Needed: 20,000 covers a year that hide the screw heads on the front of a small robot's shoulder joint.

Measure from the joint's axis, along the link toward the body, and from the link's outer face.
- The link is 2 mm sheet, 20 mm wide, round at the axis end, and ends 21 mm along.
- It offers two 2.2 mm holes at 8.8 mm along, 7 mm to each side, and two windows centred 12.5 mm along and 4.1 mm to each side, 3.4 mm long and 2 mm wide.
- Four screw heads, 4 mm across and 1.6 mm high, stand on a 14 mm circle.
- The arm's cover turns round the axis with its edge 12 mm away; its face is 5.5 mm above the link, and both faces should be flush.
- Under the sheet, the drive's case passes 4 mm below the link's outer face.
- It goes on without tools, stays on under a 10 N poke, and can be prised off for service.

Without tools and with only holes and windows to hold on to, the cap has to snap in. ABS bends enough for that and moulds in the body's white.

Two 2.1 mm pegs locate it. Two hooks, 1 mm thick at the barbs and 1.16 mm at the root, pass the windows and catch 0.4 mm under their edges. Going in, each bends by 0.4 mm over 5.8 mm: 1.5 x 1.16 x 0.4 / 5.8² is 2.1% strain at most, which ABS still takes. The backs of the barbs slope, so a firm pull lifts the cap off. The tips end 3.4 mm below the link's outer face, 0.6 mm clear of the drive's case.

The cap is 5.5 mm high with 2 mm walls, which leaves 3.5 mm over the link for the 1.6 mm heads. Its round end has a radius of 11.3 mm, 0.7 mm inside the arm cover's edge.

The barbs are undercuts. An 11.2 mm mouth in the end wall lets one slide of the mould in to form both.

CAD program (CadQuery, mm):

```python
"""Joint cap."""

import cadquery as cq

YOKE_REACH = 21  # from a yoke's axis to the back of its web
YOKE_T = 2
LINK_W = 20
CAP_PEGS = [(8.8, 7), (8.8, -7)]
SNAP_X, SNAP_Y, SNAP_W, SNAP_T, SNAP_BARB, SNAP_TIP = 12.5, 5, 2.6, 1, 0.5, 1.4
CAP_MOUTH = 2 * (SNAP_Y + SNAP_BARB + 0.1)  # the mould's slide comes in here
DRAFT = 1
RIB_DRAFT = 0.6
POST_D = 3.4
PEG_SLIP = 2.1
CAP_R, CAP_H, CAP_WALL = 11.3, 5.5, 2


def pegs(d, points, start, end):
    """Upright pegs with a lead-in."""
    return (
        cq.Workplane("XY", origin=(0, 0, start))
        .pushPoints(points)
        .circle(d / 2)
        .extrude(end - start)
        .faces("<Z")
        .edges()
        .chamfer(0.3)
    )


def cap_body(inset=0):
    profile = (
        cq.Sketch()
        .rect(YOKE_REACH + CAP_R - 2 * inset, 2 * (CAP_R - inset))
        .vertices("<X")
        .fillet(CAP_R - 0.1 - inset)
        .reset()
        .vertices(">X")
        .fillet(3 - inset)
        .reset()
    )
    return (
        cq.Workplane("XY", origin=((YOKE_REACH - CAP_R) / 2, 0, 0))
        .placeSketch(profile)
        .extrude(CAP_H - inset, taper=DRAFT)
        .faces(">Z")
        .edges()
        .fillet(2.4 - inset)
    )


def make_joint_cap():
    """Two pegs locate it and two hooks hold it; their backs slope, so that it can be prised off."""
    ceiling, tip, inner = CAP_H - CAP_WALL, -YOKE_T - SNAP_TIP, SNAP_Y - SNAP_T
    hook = [
        (inner - 0.1, ceiling),
        (SNAP_Y + 0.06, ceiling),
        (SNAP_Y, -YOKE_T),
        (SNAP_Y + SNAP_BARB, -YOKE_T - 0.3),
        (SNAP_Y - 0.2, tip),
        (inner, tip),
    ]
    # looks down from the ceiling, so that hooks and posts narrow towards their ends
    down = cq.Plane(origin=(0, 0, ceiling), xDir=(1, 0, 0), normal=(0, 0, -1))

    hook_sides = (
        cq.Workplane(down)
        .center(SNAP_X, 0)
        .rect(SNAP_W + 0.1, LINK_W)
        .extrude(ceiling - tip, taper=RIB_DRAFT)
    )
    hooks = (
        cq.Workplane("YZ")
        .polyline(hook)
        .close()
        .extrude(YOKE_REACH)
        .mirror("XZ", union=True)
        .intersect(hook_sides)
    )
    mouth = cq.Workplane("XY").box(10, CAP_MOUTH, ceiling, centered=(True, True, False)).translate((YOKE_REACH, 0, 0))
    posts = cq.Workplane(down).pushPoints(CAP_PEGS).circle((POST_D - 0.4) / 2).extrude(ceiling, taper=DRAFT)

    return (
        cap_body()
        .cut(cap_body(CAP_WALL))
        .cut(mouth)
        .union(hooks)
        .union(posts)
        .union(pegs(PEG_SLIP, CAP_PEGS, 0, 0.1 - YOKE_T))
    )


result = make_joint_cap()
```
